We need the top cover of a round robot body, 200 a year. A neck of 146 mm diameter rises through its middle, wiped by a rubber lip that is clamped on top of your part and reaches in to the neck.

Heights are from the upper deck. The body's skin ends at 42, with an outer radius of 182, and the cover should continue it. Three M4 posts, 25 high, stand at radius 84, at 60, 180 and 300° from the front; the lip and its clamp ring, 91 in outer radius, use the same screws. Three servos under the cover reach a height of 40 between radius 136 and 168. At the front, a console's flat back stands 154.5 from the axis and takes the cover's place beyond it.

When the neck is down, the head's cone comes to rest above: its underside is at 60 at radius 95, and rises outward to 92 at radius 136. Disinfectant drips from the head and must not reach the servos. Staff wipe the cover and may lean a hand on it. When the neck is up, the UV-C lamps in it shine on the cover from close by.

The cover has to be high over the servos and low round the neck, so it becomes a ring with a dish. The rim rises from the skin's edge to a height of 57, which leaves the servos room, then slopes down to a flat floor at 27.5 on the three posts. The head's cone stays more than 30 mm above the slope, measured upright.

I vacuum-form it from ABS to a 2.5 mm wall, since one simple tool suits 200 a year. The shape is turned and open below; its outer rim leans in by 0.4 mm over 15 mm so that it leaves the tool, and its corners are rounded by 9 to 25 mm.

The neck's opening has a radius of 78 mm. The 5 mm gap round the neck is left to the lip, which lies on the dish's flat floor, so drips run to the wiper and not to the servos. The rim, the opening and the straight front edge, 0.3 mm from the console's plane, are routed after forming. Three 4.5 mm holes share the lip's screws. Bare ABS turns yellow and brittle under UV-C, so the outside and the routed edges then get an opaque white paint, which must be renewed where it chalks or wears through.

The model, in FreeCAD:

```python
"""Shoulder cover. Z counts from the floor under the robot, and the front is -Y.
The brief's heights count from the upper deck's top, at Z = 898; UPPER_DECK_Z is the deck's underside."""

import math
import FreeCAD as App
import Part
from FreeCAD import Vector

DOORS = (60, 180, 300)
UPPER_DECK_Z = 892
BODY_R = 182
BODY_TOP = 955
SKIN_TOP = 940
COVER_WALL, DISH_Z, NECK_WAY_R = 2.5, 925.5, 78
SHOULDER = [(BODY_R, SKIN_TOP), (181.6, BODY_TOP, 9), (136, BODY_TOP, 25), (95, DISH_Z, 12), (0, DISH_Z)]
WIPER_SCREW_R = 84
CONSOLE_Y = -154.5
CLEARANCE = {3: 3.4, 4: 4.5, 5: 5.5, 6: 6.6, 8: 9}
UP = Vector(0, 0, 1)


def sin(degrees):
    return math.sin(math.radians(degrees))


def cos(degrees):
    return math.cos(math.radians(degrees))


def polar(r, azimuth):
    return (r * sin(azimuth), -r * cos(azimuth))


WIPER_SCREWS = [polar(WIPER_SCREW_R, a) for a in DOORS]


def outline(corners):
    """A face in the XZ plane through corners (x, z), rounded where one is (x, z, radius).
    The last corner is sharp."""
    points = [Vector(c[0], 0, c[1]) for c in corners]
    edges = []
    last = points[-1]
    for c, before, p, after in zip(corners, points[-1:] + points[:-1], points, points[1:] + points[:1]):
        if len(c) == 3:
            r = c[2]
            u = (before - p).normalize()
            v = (after - p).normalize()
            half = u.getAngle(v) / 2
            start = p + u * (r / math.tan(half))
            end = p + v * (r / math.tan(half))
            middle = p + (u + v).normalize() * (r / math.sin(half) - r)
            edges.append(Part.LineSegment(last, start).toShape())
            edges.append(Part.Arc(start, middle, end).toShape())
            last = end
        else:
            edges.append(Part.LineSegment(last, p).toShape())
            last = p
    return Part.Face(Part.Wire(edges))


def inset(corners, t):
    """The open line that runs t to the left of these corners."""
    ways = [Vector(b[0] - a[0], b[1] - a[1], 0).normalize() for a, b in zip(corners, corners[1:])]
    moved = []
    for c, before, after in zip(corners, ways[:1] + ways, ways + ways[-1:]):
        p = Vector(c[0], c[1], 0) + UP.cross(before + after) * (t / (1 + before.dot(after)))
        moved.append((p.x, p.y, *[r - math.copysign(1, before.cross(after).z) * t for r in c[2:]]))
    return moved


def shell_section(corners, t):
    """The section of a formed shell, with its rims square to the axis."""
    inner = inset(corners, t)
    for k in (0, -1):
        if corners[k][0]:
            inner[k] = (inner[k][0], corners[k][1])
    return corners + inner[::-1]


def make_shoulder():
    shell = outline(shell_section(SHOULDER, COVER_WALL)).revolve(Vector(0, 0, 0), UP, 360)
    neck_way = Part.makeCylinder(NECK_WAY_R, BODY_TOP - UPPER_DECK_Z, Vector(0, 0, UPPER_DECK_Z))
    console = Part.makeBox(
        2 * BODY_R,
        CONSOLE_Y + 0.3 + BODY_R + 1,
        BODY_TOP + 1 - UPPER_DECK_Z,
        Vector(-BODY_R, -BODY_R - 1, UPPER_DECK_Z),
    )
    part = shell.cut(neck_way).cut(console)
    for x, y in WIPER_SCREWS:
        part = part.cut(Part.makeCylinder(CLEARANCE[4] / 2, COVER_WALL + 2, Vector(x, y, DISH_Z - COVER_WALL - 1)))
    return part


result = make_shoulder()
Part.show(result)
```
